Design the large wheel of a 5:1 rotor drive for a toy quadcopter. It turns at up to 8,600 rpm and passes 5.8 mN m. It runs dry, next to a warm motor.

Heights are from the shoulder on the rotor shaft that the wheel seats on.

- Shaft above the shoulder: 1.5 mm, knurled.
- Rotor hub: its 5.5 mm neck is pressed down against the wheel's top at 3.4 mm.
- Pinion: 10 teeth, module 0.3, 20°, profile shift +0.4, full tooth thickness; axis 9 mm away; from 1.3 to 3.7 mm.
- Motor holder: 10.2 mm across, on the pinion's axis, top at 0.7 mm. The shaft can sink 0.2 mm and rise 0.1 mm.
- Shaft bush: 4 mm across, top 0.2 mm below the shoulder.

All running clearance between the teeth has to come from the wheel. We need 400,000 a year.

The ratio and the 9 mm centre distance give 50 teeth of module 0.3. The pinion's shift of +0.4 is matched by −0.4 here, and each tooth is 0.08 mm thinner for backlash.

Acetal suits a small dry gear, and at this volume it is moulded. The tooth force is 5.8 / 7.5 = 0.77 N. The shift and the backlash leave a tooth 0.49 mm thick at the root and 0.68 mm high, so its form factor is only 0.49² / (6 × 0.68 × 0.3) = 0.2. On 1.8 mm of face width that gives 0.77 / (1.8 × 0.3 × 0.2) = 7 MPa at the root, which is low for acetal.

The teeth run from 1.6 to 3.4 mm above the shoulder. With the shaft sunk by 0.2 mm they still clear the motor holder by 0.7 mm. A 1 mm web joins the rim to a 3.8 mm hub, which reaches down to the shoulder for a long grip on the shaft. The 1.41 mm bore lets the knurl bite by 0.09 mm, and a small lead-in starts it straight.

The model, in CadQuery:

```python
"""Gear. The shaft's shoulder is at z = GEAR_Z, 3.1 mm above the origin."""

import math
import cadquery as cq

PIN_DRAFT = 0.6
MODULE = 0.3
GEAR_TEETH = 50
SHIFT = 0.4
BACKLASH = 0.08
BITE = 0.09
GEAR_Z, GEAR_TEETH_Z, GEAR_TOP, GEAR_HUB_D = 3.1, 4.7, 6.5, 3.8
KNURL_D = 1.5


def tan(angle):
    return math.tan(math.radians(angle))


def pin(d, tip, root, draft=PIN_DRAFT):
    """A boss, or the core pin of a hole: d at the tip, growing toward the root."""
    height = abs(root - tip)
    cone = cq.Solid.makeCone(
        d / 2, d / 2 + height * tan(draft), height, cq.Vector(0, 0, tip), cq.Vector(0, 0, root - tip)
    )
    return cq.Workplane(obj=cone)


def involute_gear(teeth, shift, thinned=0.0):
    """The outline of a 20 degree spur gear, one tooth on +x. All the backlash comes off the wheel, so that the pinion keeps a land on its tips."""
    pitch = MODULE * teeth / 2
    base, tip, root = pitch * math.cos(math.radians(20)), pitch + MODULE * (1 + shift), pitch - MODULE * (1.25 - shift)

    def roll(r):
        a = math.acos(min(base / r, 1))
        return math.tan(a) - a

    def spot(r, angle):
        return (r * math.cos(angle), r * math.sin(angle))

    half = (MODULE * (math.pi / 2 + 2 * shift * tan(20)) - thinned) / (2 * pitch) + roll(pitch)
    radii = [root + (tip - root) * k / 5 for k in range(6)]
    step = 2 * math.pi / teeth
    outline = cq.Workplane("XY").moveTo(*spot(root, roll(root) - half))
    for k in range(teeth):
        at = step * k
        up, down = ([spot(r, at + way * (half - roll(r))) for r in radii] for way in (-1, 1))
        outline = (
            outline.spline(up[1:], includeCurrent=True)
            .threePointArc(spot(tip, at), down[-1])
            .spline(down[-2::-1], includeCurrent=True)
            .threePointArc(spot(root, at + step / 2), spot(root, at + step - half + roll(root)))
        )
    return outline.close()


def make_gear():
    return (
        involute_gear(GEAR_TEETH, -SHIFT, BACKLASH)
        .extrude(GEAR_TOP - GEAR_TEETH_Z)
        .translate((0, 0, GEAR_TEETH_Z))
        .cut(pin(12, GEAR_TEETH_Z + 0.8, GEAR_TEETH_Z - 0.1, 3))
        .union(pin(GEAR_HUB_D, GEAR_Z, GEAR_TOP - 0.5))
        .cut(cq.Workplane("XY").circle((KNURL_D - BITE) / 2).extrude(GEAR_TOP + 1))
        .cut(pin(KNURL_D - BITE, GEAR_Z + 0.3, GEAR_Z - 0.1, 15))
    )


result = make_gear()
```
